Needed: 100,000 a year of the lever that drives the plunger of a garlic press. Measure from the pivot axis, x along the closed handle, y away from the cup.

- Cup bore: x 26.6 to 62.4, 32.9 wide at y 6; x 26.1 to 58.1, 31.2 wide at y −18. Its floor lies 2 mm inside a plane through the pivot, 22.5° below x. The cup's rim and the heel beside it stand at y 6.
- Fork: 6 mm slot, 4.9 mm pivot pin. A ramp in the slot has its top 3.6 mm inside the 22.5° plane. Its nose comes within 12.8 mm of the pivot; pulp mustn't pass there.
- The lever turns 319.5° from closed.
- A cleaning pad sits on the back, 2.4 mm below a plane through the pivot at 18° above x. Along that plane, its pegs suit holes of 3 mm at 33.5 and 2.5 mm at 57.5. Its 3 mm sealing lip is an oval of 33.1 × 30.4 mm, centred at 46.
- Opposing stop: x 136, y 7.5.
- Soft grip: 61 × 13.5 mm, centred at x 142.
- Load: 300 N on the grip, up to x 156. Light, washable, juice-proof.

The plunger has to fill a curved bore and still be light, so I cast the lever in zinc and core the plunger from its back. That leaves a 1.3 mm pressing face, backed by a thin web and two bosses that take the pad's pegs. The plunger clears the bore by 0.3 mm at its ends and 0.45 mm at its sides, and stops 0.3 mm off the floor. Chrome plating keeps juice off the zinc.

The tongue is shaved to 5.85 mm for the 6 mm slot. Its end is an arc of 12.5 mm radius about the pivot, so it stays 0.3 mm from the ramp's nose as it turns.

An oval socket 3.3 mm deep takes the pad's lip. Its walls slope so that the lip enters easily and the core draws out.

The neck's inner rib keeps it at about 188 MPa with 300 N at the grip's centre, under zinc's 220. With the load at x 156 the crest just yields, and small notches yield sooner, so a sample must be tested. A 7.2 mm lug ends the stroke.

CAD program (build123d, mm):

```python
"""Plunger lever."""

from math import copysign, cos, hypot, radians, sin, tan
from build123d import *

DIE_TILT = 6  # the dies open this far off y, along the plunger's mean path, so that the bore can follow its arc
DRAFT = 1
CORE_DRAFT = 2
SMALL_R, EDGE_R, END_R = 0.5, 0.8, 1.5
NOSE_R, NOSE_L, FORK_W, FORK_FLARE = 6, 28, 12, 4
SLOT_W, SLOT_L = 6, 22.5
SIDE_PLAY = 0.15
TONGUE_FLAT = 25.5
CAST_TONGUE_W = 6.6
TONGUE_DRAFT = 1.5
TONGUE_SLANT = 25
PIVOT_D = 5
CHUTE_L = 30
RAMP_H = 3.6
RAMP_T = 1.2
LEVELS = (-26, -18, -10, -2, NOSE_R, 14, 22)
PLUNGER = [(24.6, 54.9, 30), (26.4, 57.8, 30.3), (26.9, 59.8, 31), (27.5, 60.9, 31.4), (26.9, 62.1, 32), (25, 63.6, 33.5), (25, 66, 35.6)]
HOLLOW = [(27.7, 53.6, 28.1), (28.4, 56.2, 28.4), (29, 57.6, 28.8), (29.7, 58.6, 29.1), (30.3, 59.6, 29.4), (31, 60.6, 29.7), (31.6, 61.6, 30)]
END_GAP = 0.3
CLOSED_GAP = 0.3
SIEVE_T, FACE_T = 2, 1.3
SIEVE_ANGLE, PAD_ANGLE, SIEVE_R = 22.5, 18, 44.5
PAD_T = 2.4
SOCKET_NEAR, SOCKET_FAR, SOCKET_W, SOCKET_H, SOCKET_DRAFT = -15.2, 19.2, 30.7, 3.3, 6  # the mouth of the plunger's hollow, under the pad
PAD_PEGS = ((-11, 3), (13, 2.5))  # place and diameter: unlike, so the pad fits one way only
PEG_HOLE_L = 6.2
BOSSES, BOSS_L = ((31, 5.8), (59.8, 6.2)), 14  # place and width of each, and their length
WEB_T, WEB_TOP = 1, 29  # web and bosses thicken downward from this height
DIP_AT, DIP_R, DIP_H = 1.5, 14, 3.5  # the web's edge dips between the bosses, and leads the pull past the far peg's hole
CUP_SEAT_Y, PLUNGER_SEAT_Y = -2.5, 17.5
HANDLE_W, PLATE_T, CAMBER = 13.5, 2.8, 1.2
HEEL_X, HEEL_SLANT, HEEL_R, HEEL_BLEND_R = 73.5, 24, 4, 2
DISH_R, DISH_FLARE = 4.7, 10  # a round dish, which a fingertip wipes out, keeps each heel from sinking
PLUNGER_DISH = (68.2, 17.3)
NECK_X, NECK_ROOT, NECK_H, NECK_R = 58, 4.2, 3.4, 1.5
SWELL_X, SWELL_L, BOLSTER_H, BOLSTER_R = 102, 8, 6.8, 4
TIP_X, TIP_Y, TIP_SLANT, TIP_R = 182, -1.2, 18, 4
RIB_W, RIB_H, RIB_FLARE = 2.2, 2.8, 3.3  # neck and rib grow toward the heel, as the bending does
LUG_X, LUG_L, LUG_W, LUG_TAPER = 136, 5.5, 7, 8
GRIP_X = 142
GRIP_L = 61
GRIP_H = 10.8
GRIP_BOW = 170
GRIP_SLANT = DIE_TILT + CORE_DRAFT  # of the grip's ends
SPINE_W, SPINE_H, SPINE_CREST, GROOVE_W = 7.4, 8, -5, 3  # the grip covers a grooved spine
KEY_D, KEY_Y, KEY_PITCH = 2.5, 2, 36  # and runs through two holes across it


def slope(angle):
    return tan(radians(angle))


RAMP_Y = RAMP_H - RAMP_T / 2
RAMP_X = (NOSE_R + CLOSED_GAP + RAMP_T / 2 - RAMP_Y * cos(radians(PAD_ANGLE))) / sin(radians(PAD_ANGLE))
SHUTTER_R = hypot(RAMP_X, RAMP_Y) - RAMP_T / 2 - END_GAP
TONGUE_W = SLOT_W - SIDE_PLAY
LUG_H = (PLUNGER_SEAT_Y - CUP_SEAT_Y) / 2 - PLATE_T  # the lugs meet and end the stroke
PLUNGER_HEEL = PLUNGER_SEAT_Y - NOSE_R - CLOSED_GAP
DRAW = Rot(0, 0, -DIE_TILT)
ALONG_SIEVE = Rot(0, 0, -SIEVE_ANGLE)
SIEVE = Plane(ALONG_SIEVE * Pos(SIEVE_R, 0) * Rot(-90, 0, 0))  # outer face; its z points into the cup
PAD = Plane(Rot(0, 0, PAD_ANGLE) * Pos(SIEVE_R, 0) * Rot(-90, 0, 0))  # its z points out of the plunger's back
BACK = PAD.offset(-PAD_T)
PLUNGER_HANDLE = Pos(0, PLUNGER_SEAT_Y)
ON_HANDLE = Pos(GRIP_X, 0)


def level(y, x=0):
    """The plane parallel to the cup's rim at height y."""
    return Plane((x, y, 0), x_dir=(1, 0, 0), z_dir=(0, 1, 0))


def across(x):
    """The plane square to the handle at x."""
    return Plane((x, 0, 0), x_dir=(0, 0, -1), z_dir=(1, 0, 0))


def outline_on(part, plane):
    """The edges of a part's faces on a plane."""
    return part.faces().filter_by(plane).filter_by(lambda face: plane.contains(face.center())).edges()


def flanks(width, y, lean):
    """A long wedge that drafts the sides of what it trims: width wide at height y, and narrowing upward by lean."""
    reach = 2 * HANDLE_W
    low, high = width / 2 + reach * slope(lean), width / 2 - reach * slope(lean)
    with BuildPart() as wedge:
        with BuildSketch(across(0)):
            Polygon((-low, y - reach), (low, y - reach), (high, y + reach), (-high, y + reach), align=None)
        extrude(amount=2 * TIP_X, both=True)
    return wedge.part


def block(plane, length, width, height, taper, flare=0):
    """A tapered block with rounded edges, standing on a plane. Its near end is wider by flare."""
    x, far, near = length / 2, width / 2, (width + flare) / 2
    with BuildPart() as body:
        with BuildSketch():
            Polygon((-x, -near), (x, -far), (x, far), (-x, near), align=None)
        extrude(amount=height, taper=taper)
        fillet(body.edges() - body.edges().group_by(Axis.Z)[0], EDGE_R)
    return plane * body.part


def oval_body(ovals, floor):
    """A loft through ovals, cut off parallel to the sieve at the height floor."""
    with BuildPart() as body:
        for y, (near, far, width) in zip(LEVELS, ovals):
            with BuildSketch(level(y, (near + far) / 2)):
                with BuildLine():
                    for start in (0, 180):
                        EllipticalCenterArc((0, 0), (far - near) / 2, width / 2, start, arc_size=180)
                make_face()
        loft()
        split(bisect_by=SIEVE.offset(floor))
    return body.part


def crown(height, corner, lean):
    """The D section of a handle's back."""
    side = height - CAMBER
    top = HANDLE_W / 2 - side * slope(lean)
    with BuildSketch() as section:
        with BuildLine():
            Polyline((-top, side), (-HANDLE_W / 2, 0), (HANDLE_W / 2, 0), (top, side))
            ThreePointArc((top, side), (0, height), (-top, side))
        make_face()
        fillet(section.vertices().group_by(Axis.Y)[-1], corner)
    return section.sketch


def seat():
    """The room for a grip, between a handle's bolsters and round the arched spine that stiffens it."""
    with BuildPart() as spine:
        with BuildSketch():
            Rectangle(GRIP_L + 2 * SWELL_L, 2 * GRIP_H)
            with Locations((SPINE_CREST, SPINE_H - GRIP_BOW)):
                Circle(GRIP_BOW, mode=Mode.INTERSECT)
        extrude(amount=HANDLE_W, both=True)
        add(flanks(SPINE_W, 0, CORE_DRAFT), mode=Mode.INTERSECT)
        add(flanks(GROOVE_W, 0, -CORE_DRAFT), mode=Mode.SUBTRACT)
        fillet(spine.edges().filter_by(GeomType.ELLIPSE), SMALL_R)
    with BuildPart() as room:
        with BuildSketch():
            Trapezoid(GRIP_L + 4 * GRIP_H * slope(GRIP_SLANT), 2 * GRIP_H, 90 + GRIP_SLANT, align=(Align.CENTER, Align.MIN))
        extrude(amount=HANDLE_W, both=True)
        add(spine.part, mode=Mode.SUBTRACT)
        fillet(room.edges().group_by(Axis.Y)[0], SMALL_R)
    return room.part


def keys():
    """The two holes across a spine, or what fills them."""
    with BuildPart() as pair:
        with Locations((0, KEY_Y)), GridLocations(KEY_PITCH, 0, 2, 1):
            Cylinder(KEY_D / 2, HANDLE_W)
    return pair.part


def handle(heel, lean):
    """Heel, neck, bolsters, spine, rib and lug of either lever. The sides lean toward the parting of its die."""
    foot = HEEL_X + (heel - PLATE_T) * slope(HEEL_SLANT)
    with BuildPart() as bar:
        with BuildSketch() as side:
            Polygon((NECK_X, 0), (NECK_X, -heel), (HEEL_X, -heel), (foot, -PLATE_T), (TIP_X + 1, -PLATE_T), (TIP_X + 1, 0), align=None)
            fillet(side.vertices().sort_by_distance((foot, -PLATE_T))[0], HEEL_R)
            fillet(side.vertices().sort_by_distance((HEEL_X, -heel))[0], END_R)
        extrude(amount=HANDLE_W, both=True)
        add(flanks(HANDLE_W, 0, lean), mode=Mode.INTERSECT)
        # The back tapers along the neck, swells to the bolsters, and ends in a slanted tip
        for x, height in ((NECK_X, NECK_ROOT), (SWELL_X, NECK_H)):
            with BuildSketch(across(x)):
                add(crown(height, NECK_R, lean))
        loft(ruled=True)
        for angle in range(0, 181, 30):
            share = (1 - cos(radians(angle))) / 2
            with BuildSketch(across(SWELL_X + SWELL_L * angle / 180)):
                add(crown(*(a + share * (b - a) for a, b in ((NECK_H, BOLSTER_H), (NECK_R, BOLSTER_R), (lean, DRAFT)))))
        loft()
        with BuildSketch(across(SWELL_X + SWELL_L)):
            add(crown(BOLSTER_H, BOLSTER_R, DRAFT))
        extrude(amount=TIP_X - SWELL_X - SWELL_L)
        with BuildSketch() as tip:
            top = (TIP_X - (GRIP_H - TIP_Y) * slope(TIP_SLANT), GRIP_H)
            bottom = (TIP_X + (heel + TIP_Y) * slope(copysign(DIE_TILT, lean)), -heel)
            Polygon((TIP_X + 1, -heel), (TIP_X + 1, GRIP_H), top, (TIP_X, TIP_Y), bottom, align=None)
            fillet(tip.vertices().sort_by_distance((TIP_X, TIP_Y))[0], TIP_R)
        extrude(amount=HANDLE_W, both=True, mode=Mode.SUBTRACT)
        fillet(bar.edges(Select.NEW).filter_by(Axis.Z, reverse=True), END_R)
        add(ON_HANDLE * seat(), mode=Mode.SUBTRACT)
        # Rib and stop lug on the inner face
        rib = block(-level(-PLATE_T, (HEEL_X + LUG_X) / 2), LUG_X - HEEL_X, RIB_W, RIB_H, CORE_DRAFT, RIB_FLARE)
        add(rib + block(-level(-PLATE_T, LUG_X), LUG_L, LUG_W, LUG_H, LUG_TAPER))
        fillet(bar.edges(Select.NEW), SMALL_R)
    return bar.part


def dish(centre, radius=DISH_R):
    """The ball-ended core of a heel."""
    with BuildPart() as core:
        with BuildSketch():
            with BuildLine():
                ball = CenterArc((0, 0), radius, -90, 90 - DISH_FLARE)
                side = PolarLine(ball @ 1, 2 * radius, 90 - DISH_FLARE)
                Polyline(side @ 1, (0, 2 * radius), ball @ 0)
            make_face()
        revolve(axis=Axis.Y)
    return Pos(centre) * DRAW * core.part


def nose():
    """The outline of fork and tongue."""
    with BuildSketch() as outline:
        with BuildLine():
            hub = CenterArc((0, 0), NOSE_R, 90, 180 - FORK_FLARE)
            jaw = PolarLine(hub @ 1, NOSE_L, -FORK_FLARE)
            Polyline(jaw @ 1, (NOSE_L, NOSE_R), hub @ 0)
        make_face()
    return outline.sketch


def tongue():
    """An arc about the rivet shuts the chute at the ramp's nose all through the stroke; the edge behind it sweeps the ramp."""
    with BuildPart() as blade:
        with BuildSketch() as side:
            add(nose())
            Circle(SHUTTER_R, mode=Mode.INTERSECT)
            start, end = [(ALONG_SIEVE * Pos(x, RAMP_H + CLOSED_GAP)).position for x in (0, CHUTE_L)]
            Polygon(start, end, (end.X, NOSE_R), (0, NOSE_R), align=None)
            fillet(side.vertices().filter_by_position(Axis.X, NOSE_R, SLOT_L).filter_by_position(Axis.Y, -FORK_W, 0), RAMP_T / 2 + END_GAP)
        extrude(amount=CAST_TONGUE_W, both=True)
        add(Rot(0, 0, TONGUE_SLANT) * flanks(CAST_TONGUE_W, 0, -TONGUE_DRAFT), mode=Mode.INTERSECT)
        fillet(blade.edges().filter_by(Axis.Z, reverse=True) - blade.edges().group_by(Axis.X)[-1], EDGE_R)
    return blade.part


def socket_at(depth):
    """Near end, far end and width of the pad's socket. It lets the pad in at its near end, and the die's core out at the far one."""
    inward = depth * slope(SOCKET_DRAFT)
    return SOCKET_NEAR + inward, SOCKET_FAR - depth * slope(PAD_ANGLE + DIE_TILT + CORE_DRAFT), SOCKET_W - 2 * inward


def pad_oval(near, far, width, grown=0):
    """An oval on the pad's axes, grown all round."""
    with BuildSketch() as oval, Locations(((near + far) / 2, 0)):
        Ellipse((far - near) / 2 + grown, width / 2 + grown)
    return oval.sketch


machined = True

# The plunger is cored from its back, round a web that backs the face and two bosses for the pad's pegs
with BuildPart() as hollow:
    add(oval_body(HOLLOW, SIEVE_T + CLOSED_GAP + FACE_T))
    with BuildSketch(Plane(DRAW * (-level(WEB_TOP)).location)):
        Rectangle(HEEL_X, WEB_T, align=(Align.MIN, Align.CENTER))
        for x, width in BOSSES:
            with Locations((x, 0)):
                SlotOverall(BOSS_L, width)
    extrude(amount=LEVELS[-1] - LEVELS[0], taper=-DRAFT, mode=Mode.SUBTRACT)
    fillet(hollow.edges() - outline_on(hollow, level(LEVELS[-1])), EDGE_R)
    with Locations(BACK.from_local_coords((DIP_AT, 0, DIP_R - DIP_H - SOCKET_H))):
        Cylinder(DIP_R, FORK_W)
with BuildPart() as socket:
    for depth in (0, SOCKET_H):
        with BuildSketch(BACK.offset(-depth)):
            add(pad_oval(*socket_at(depth)))
    loft()
    fillet(outline_on(socket, BACK.offset(-SOCKET_H)), SMALL_R)
with BuildPart() as lever:
    # Handle, plunger and tongue
    add(PLUNGER_HANDLE * handle(PLUNGER_HEEL, -DRAFT))
    split(bisect_by=-BACK)
    fillet(outline_on(lever, level(NOSE_R + CLOSED_GAP)).filter_by(Axis.Z, reverse=True), EDGE_R)
    add(oval_body(PLUNGER, SIEVE_T + CLOSED_GAP).split(-BACK))
    fillet(lever.edges(Select.NEW), HEEL_BLEND_R)
    fillet(outline_on(lever, BACK), EDGE_R)
    fillet(outline_on(lever, SIEVE.offset(SIEVE_T + CLOSED_GAP)), EDGE_R)
    add(tongue())
    fillet(lever.edges(Select.NEW).filter_by_position(Axis.Y, -FORK_W, NOSE_R - 1), SMALL_R)
    # Cores
    add(dish(PLUNGER_DISH), mode=Mode.SUBTRACT)
    fillet(lever.edges(Select.NEW), SMALL_R)
    add(socket.part, mode=Mode.SUBTRACT)
    add(hollow.part, mode=Mode.SUBTRACT)
    if machined:
        with Locations(DRAW), Locations((0, 0, TONGUE_W), (0, 0, -TONGUE_W)):
            Box(2 * TONGUE_FLAT, 2 * FORK_W, TONGUE_W, mode=Mode.SUBTRACT)
        Hole(PIVOT_D / 2)
        add(PLUNGER_HANDLE * ON_HANDLE * keys(), mode=Mode.SUBTRACT)
        for place, diameter in PAD_PEGS:
            with Locations(BACK.offset(-SOCKET_H)), Locations((place, 0)):
                Hole(diameter / 2, PEG_HOLE_L)

result = lever.part
```
